This post joins the floor frame of a pallet lift's carriage to its head frame. Measured from the carriage's underside, the floor frame's top is at 100 mm and the head frame's underside at 1620 mm. Each end of the carriage has four posts: two at the corners, and two standing 320 mm apart that carry flat guide plates on their outer faces, at 110 to 310 mm and 1410 to 1610 mm.

The carriage hangs from its floor frame, so the posts carry tilt, not the pallet. A pallet at the deck's edge pushes the top guide of each end sideways with 3.3 kN, along the row of four posts. Inward, 140 mm is free between the posts' outer faces and the deck's side guides.

One corner post can take 7.9 kN up or 6.9 kN down, 115 mm outside its face and 150 mm up. Eight per carriage, 320 a year.

Tilt makes each end a frame with four legs. Each post takes 3.3 / 4 = 0.83 kN sideways. Held stiffly at both ends over 1520 mm, it sees 0.83 x 0.76 = 0.63 kN·m. A 50 x 50 x 3 tube in S235 carries that at about 80 MPa, a third of its yield. The offset load on one corner post, 7.9 kN x 140 mm = 1.1 kN·m, brings about 140 MPa in bending near its foot.

Square tube is equally stiff both ways, so corner posts and guide posts can be the same piece. The flat outer face takes the guide plates without packing. At 50 mm deep it leaves 90 mm of the free 140 mm.

The post is sawn square to 1520 mm and has no holes. It is welded between the two frames in the jig that sets them parallel, and the whole carriage is powder coated afterwards.

The part in build123d (millimetres):

```python
"""Carriage post, drawn lying along X with its middle at the origin. Its foot, x = -760, stands 100 mm above the carriage's underside."""

import math
from build123d import *

SIDES = (-1, 1)
SQUARE = (50, 50, 3)
CLEAR = {6: 6.6, 8: 9, 10: 11, 12: 13.5, 14: 15.5, 16: 17.5, 20: 21}
ACCESS = 20
CAR_POST = 1520


def polar(r, degrees):
    return r * math.cos(math.radians(degrees)), r * math.sin(math.radians(degrees))


section = SQUARE
length = CAR_POST
across = ()
down = ()
top = ()
inside = ()
mitre = (0, 0)

w, h, wall = section
with BuildPart() as piece:
    with BuildSketch(Plane.YZ):
        RectangleRounded(w, h, 2 * wall)
        RectangleRounded(w - 2 * wall, h - 2 * wall, wall, mode=Mode.SUBTRACT)
    extrude(amount=length / 2 + (2 * w if any(mitre) else 0), both=True)
    if any(mitre):
        for side, angle in zip(SIDES, mitre):
            split(bisect_by=Plane((side * length / 2, 0, 0), z_dir=Vector(*polar(side, -angle))), keep=Keep.BOTTOM)
    for x, z, d in across:
        with Locations(Location((x, 0, z), (90, 0, 0))):
            Hole(d / 2, w)
    for x, z in inside:
        with Locations(Location((x, -w / 2, z), (90, 0, 0))):
            CounterBoreHole(CLEAR[10] / 2, ACCESS / 2, w - wall, w)
    for x, y, d in down:
        with Locations((x, y, h / 2)):
            Hole(d / 2, h)
    for x, y, d in top:
        with Locations((x, y, h / 2)):
            Hole(d / 2, 2 * wall)

result = piece.part
```
